The aluminium stretcher frame of a rescue robot is clamped at four points to stainless tubes of its carrier. The upper half of each clamp sits between frame and tube; this is the lower half.

Datum: the tube's axis; the tube is 25 mm in diameter.
- Two M6 bolts come down from the frame, 18 mm to either side of the axis. Under this part they end in washers 18 mm across and lock nuts.
- The upper half ends 0.5 mm above the axis.
- Along the bolts' line, a foam block begins 32 mm from the axis. Along the tube, a welded lug stands 27.5 mm from the clamp's middle.
- If people lift the 42 kg robot by the stretcher, two clamps may carry it: 206 N each.
- Lake water; aluminium and stainless steel must not touch here.
- Eight a year.

The part has to grip a tube, carry 206 N and keep two metals apart. Acetal does all three, so no separate liner is needed. It is milled from plate.

It is 56 mm long and 20 mm wide. That takes both bolts with their washers, leaves 4 mm to the foam block and stays 17.5 mm from the lug. Between each 6.6 mm bolt hole and the tube's seat 2.2 mm of plastic remain.

The half bore is 25 mm and stops 0.5 mm short of the axis. With the upper half this leaves a 1 mm gap, so the bolts squeeze the tube before the halves meet.

The part is 21.5 mm high, with 9.5 mm under the tube. As a beam between bolts 36 mm apart, it bends with 206 x 36 / 4 = 1,854 N mm. Over a section modulus of 20 x 9.5² / 6 = 301 mm³ that is 6 MPa, a tenth of acetal's strength.

The bolts' own pull bends it more, because the gap stays open. 1,000 N in each, which an M6 nut gives at about 1.2 N m above its running torque, makes 2,000 x 36 / 4 / 301 = 60 MPa: all that acetal has. So the nuts get an eighth of a turn after the part sits on the tube without play, and are never drawn up until the halves meet. That eighth bends the ends by 0.125 mm at most, with about 350 N in each bolt and 21 MPa; with the lifting it is 27 MPa, under half of acetal's strength. The lock nuts hold without more.

The model, in build123d:

```python
"""Clamp cap, drawn upside down: the tube's axis is the z axis, and y points down, away from the frame."""

import math
from build123d import *

CLEAR = {3: 3.4, 4: 4.5, 5: 5.5, 6: 6.6, 10: 10.2, 12: 12.5, 20: 20.5}
DRILL_POINT = 118
TOP_TUBE_D = 25
PROFILE = 20
CLAMP_L, CLAMP_SCREW, CLAMP_GAP, CLAMP_LOW = 56, 18, 1, 22
Y = Vector(0, 1, 0)
Z = Vector(0, 0, 1)
DOWN = (Align.CENTER, Align.CENTER, Align.MAX)


def at(origin, z=Z, x=None):
    """A place with its z and x axes."""
    return Plane(origin=Vector(origin), x_dir=x, z_dir=z).location


def drill(places, d, depth, point=False):
    """Holes down the -z of each place, flat or with the drill's point."""
    with Locations(*places):
        Cylinder(d / 2, depth, align=DOWN, mode=Mode.SUBTRACT)
        if point:
            with Locations((0, 0, -depth)):
                Cone(0, d / 2, d / 2 / math.tan(math.radians(DRILL_POINT / 2)), align=DOWN, mode=Mode.SUBTRACT)


def clamp_plan(height):
    with BuildSketch() as plan:
        with Locations((0, CLAMP_GAP / 2)):
            Rectangle(CLAMP_L, height - CLAMP_GAP / 2, align=(Align.CENTER, Align.MIN))
        fillet(plan.vertices().group_by(Axis.Y)[-1], 2)
        Circle(TOP_TUBE_D / 2, mode=Mode.SUBTRACT)
    return plan.sketch


def clamp_holes(height):
    return [at((s * CLAMP_SCREW, height, PROFILE / 2), Y) for s in (-1, 1)]


height = CLAMP_LOW

with BuildPart() as half:
    extrude(clamp_plan(height), amount=PROFILE)
    drill(clamp_holes(height), CLEAR[6], height)

result = half.part
```
